- Scrubbing surface of a pool robot's brush roller. It must loosen dirt from tile, liner and concrete without scratching.
- Datum: the roller's axis and the middle of its length.
- Roller: plastic, in two halves that are pushed in from the ends. It is 57.1 mm across at the ends and 55.3 mm in the middle.
- Rims of 62 mm diameter stand at ±63.75 mm.
- A slit, 5.6 mm wide at the ends and 6.9 mm in the middle, runs along the roller. Behind it the roller is hollow, with an inner radius of 25 to 26 mm.
- The floor lies 51.4 mm below the axis.
- Room round the axis, apart from the floor: 60 mm radius.
- Turns at 170 rpm while the robot travels at 0.32 m/s; torque up to 0.9 N·m.
- Chlorine, salt and sun. A wearing part, changed by the owner.
- 60,000 a year.

The mat is one EPDM moulding: soft on liners and steady in chlorine and sun.

Twenty-five blades run the full 127.5 mm, each about 22 mm high. As moulded they reach 52.2 mm from the axis at the ends and 52.8 mm in the middle. The roller stretches the mat and moves the tips about 0.6 mm outward, to 52.8 and 53.4 mm, so the floor bends them by 1.4 to 2.0 mm as they pass. The seam takes the place of a 26th blade.

The mould parts in the middle and draws both ways along the blades, with 0.52° of draft. A blade's tip is therefore 1.1 mm thick at the ends and about 2.3 mm in the middle. The middle scrubs harder; I accept that for a simple mould.

The bore follows the roller's taper and is about 0.6 mm smaller in radius, so the mat sits stretched by 2%. Along the seam two hooked tabs drop through the slit and catch behind the roller's wall. They take the torque, and the rims stop the mat sideways. No glue is needed, so the owner can change it.

CAD program (build123d, mm):

```python
"""Brush mat, as moulded. z runs along the roller's axis from one end of the mat, so the brief's datum lies at z = 63.75."""

import math
from build123d import *

SIDES = (-1, 1)
FAR = 500  # beyond the robot
BRUSH_R, BRUSH_IN, BRUSH_OUT = 52.8, 10, 137.5  # the blades reach past the tyres, so the floor bends them back as they pass
BLADES, BLADE_T = 26, 1.1  # the seam takes the place of one; thicknesses hold at the mat's edges
ROLLER_D = 56
ROLLER_WALL = 3
MAT_T = 1.8
MAT_GAP, MAT_TAB = 2.6, 1.6  # the mat's two ends hook into a slit of the roller


def oblong(width, length, radius=0, at=(0, 0)):
    return [(at[0] + a * width / 2, at[1] + b * length / 2, radius) for a, b in ((1, -1), (1, 1), (-1, 1), (-1, -1))]


def turns(corners):
    """Each corner with its radius and the directions in and out of it."""
    points = [Vector(c[0], c[1]) for c in corners]
    return [(p, c[2] if len(c) > 2 else 0, (p - points[k - 1]).normalized(), (points[(k + 1) % len(points)] - p).normalized())
            for k, (p, c) in enumerate(zip(points, corners))]


def grown(corners, amount):
    """An outline offset outward."""
    amount *= math.copysign(1, sum(a[0] * b[1] - a[1] * b[0] for a, b in zip(corners, [*corners[1:], corners[0]])))
    out = []
    for p, radius, before, after in turns(corners):
        q = p + (before + after).cross(Vector(0, 0, 1)) * (amount / (1 + before.dot(after)))
        out.append((q.X, q.Y, radius and max(radius + amount * math.copysign(1, before.cross(after).Z), 0.5)))
    return out


def outline(corners):
    """A face from corners (u, v) or (u, v, radius)."""
    ends, edges = [], []
    for p, radius, before, after in turns(corners):
        half = math.radians(before.get_angle(after)) / 2
        ends.append((p - before * radius * math.tan(half), p + after * radius * math.tan(half),
                     p + (after - before).normalized() * radius * (1 / math.cos(half) - 1) if radius * half > 1e-6 else None))
    for (_, last, _), (start, end, middle) in zip([ends[-1], *ends], ends):
        edges.append(Edge.make_line(last, start))
        if middle is not None:
            edges.append(Edge.make_three_point_arc(start, middle, end))
    face = Face(Wire(edges))
    return face if face.normal_at().Z > 0 else -face


def prism(corners, start=-FAR, end=FAR, draft=0.0, plane=Plane.XY):
    """An outline drawn from start to end along the plane's normal; draft narrows it toward the end."""
    first = plane.offset(start) * outline(corners)
    if not draft:
        return Solid.extrude(first, plane.z_dir * (end - start))
    last = plane.offset(end) * outline(grown(corners, -abs(end - start) * math.tan(math.radians(draft))))
    return Solid.make_loft([first.outer_wire(), last.outer_wire()], ruled=True)


def slope(angle):
    return math.tan(math.radians(angle))


width, draft = BRUSH_OUT - BRUSH_IN, 0.52
swell = width / 2 * slope(draft)
bore, root, tip, hook = ROLLER_D / 2 - 0.1, ROLLER_D / 2 + MAT_T, BRUSH_R - swell, ROLLER_D / 2 - ROLLER_WALL - 0.3
near, far = MAT_GAP / 2, MAT_GAP / 2 + MAT_TAB
fin = [(root - 0.5, -BLADE_T * 0.7), (tip, -BLADE_T / 2, 0.4), (tip, BLADE_T / 2, 0.4), (root - 0.5, BLADE_T * 0.7)]
tab = [(root - 0.7, near), (hook - 2.3, near), (hook - 2.3, far - 0.2), (hook, far + 1.8), (hook, far), (root - 0.7, far)]
with BuildPart() as mat:
    with BuildSketch(Plane.XZ):
        add(outline([(bore, 0), (root, 0), (root + swell, width / 2), (bore - 1.5 * swell, width / 2)]))
    revolve(axis=Axis.Z)
    add(prism(oblong(20, MAT_GAP, at=(root, 0)), 0, width / 2, draft), mode=Mode.SUBTRACT)
    add([prism([(u, s * v) for u, v in tab], 0, width / 2, -draft) for s in SIDES])
    with PolarLocations(0, BLADES - 1, 360 / BLADES, 360 - 360 / BLADES):
        add(prism(fin, 0, width / 2, -draft))
    mirror(about=Plane.XY.offset(width / 2))

result = mat.part
```
